- Guides a short stainless steel piston that works the lift of a wafer chuck.
- Datum: the flat under the lift, z = 0, and the piston's upright axis.
- Seat: a Ø42 bore in an aluminium body, from z = 0 to 35.
- Piston: Ø33.96, 16 long. Its underside moves between z = 8.4 and 18.6, at up to 10 mm/s.
- Four levers, 6 thick, reach in under the piston at 0, 90, 180 and 270°. Their tops rise to z = 18.6.
- A Ø7 roller on the piston, at 225°, keeps it from turning. It lies 17.5 to 20.5 from the axis, and its centre moves from z = 14.4 to 24.6. Screw torque: 0.26 N m.
- Piston and roller go in together from below.
- Sparing grease, clean room air. 100 a year.

A stainless piston would gall in bare aluminium, so it gets a sleeve of tin bronze, turned from cast tube. The outside is 42.04 mm, pressed into the 42 mm bore, and the 34 mm bore is reamed back to size afterwards. That leaves the piston 0.04 mm of play.

The full 35 mm of height is used, because the piston's top reaches 18.6 + 16 = 34.6 mm.

Four slots, 7 mm wide and 20 mm high, clear the levers by 0.5 mm on each side and 1.4 mm above. A fifth at 225° is the roller's track: 7.04 mm wide, so the roller rolls on one flank with little backlash. It is 28.5 mm high, against 28.1 mm for the roller's top. The force there is only 0.26 / 0.019 = 14 N.

All slots are open below, so piston and roller slide in as one. Above them a closed ring of 6.5 mm holds the sleeve together.

The part in FreeCAD (millimetres):

```python
"""Main bushing. Guides the piston; slotted for the four levers and for the roller that keeps the piston from turning."""

import FreeCAD as App
import Part
from FreeCAD import Vector

UP = Vector(0, 0, 1)

BUSH_PRESS = 0.04
LEVER_Z = 10
LEVER_T = 6
LEVER_BALL = 7
LIFT_Z = LEVER_Z + LEVER_BALL / 2
BUSHING_SLOT = (LEVER_T + 1, 20)
PISTON_D = 34
BUSHING_D = 42
BUSHING_H = 35
GUIDE_ANGLE, GUIDE_Z, GUIDE_ROLLER = 225, 6, (3, 7, 3)
GUIDE_SLOT = (GUIDE_ROLLER[1] + 0.04, LIFT_Z + GUIDE_Z + 9)


def slot(size, angle):
    """A cutter from the axis outwards, open at the bottom, turned to an angle."""
    width, height = size
    box = Part.makeBox(BUSHING_D, width, height, Vector(0, -width / 2, 0))
    return box.rotated(Vector(0, 0, 0), UP, angle)


bushing = Part.makeCylinder((BUSHING_D + BUSH_PRESS) / 2, BUSHING_H)
bushing = bushing.cut(Part.makeCylinder(PISTON_D / 2, BUSHING_H))
top_edges = [e for e in bushing.Edges if abs(e.CenterOfMass.z - BUSHING_H) < 1e-4]
bushing = bushing.makeChamfer(0.5, top_edges)
for angle in (0, 90, 180, 270):
    bushing = bushing.cut(slot(BUSHING_SLOT, angle))
bushing = bushing.cut(slot(GUIDE_SLOT, GUIDE_ANGLE))

result = bushing
Part.show(result)
```
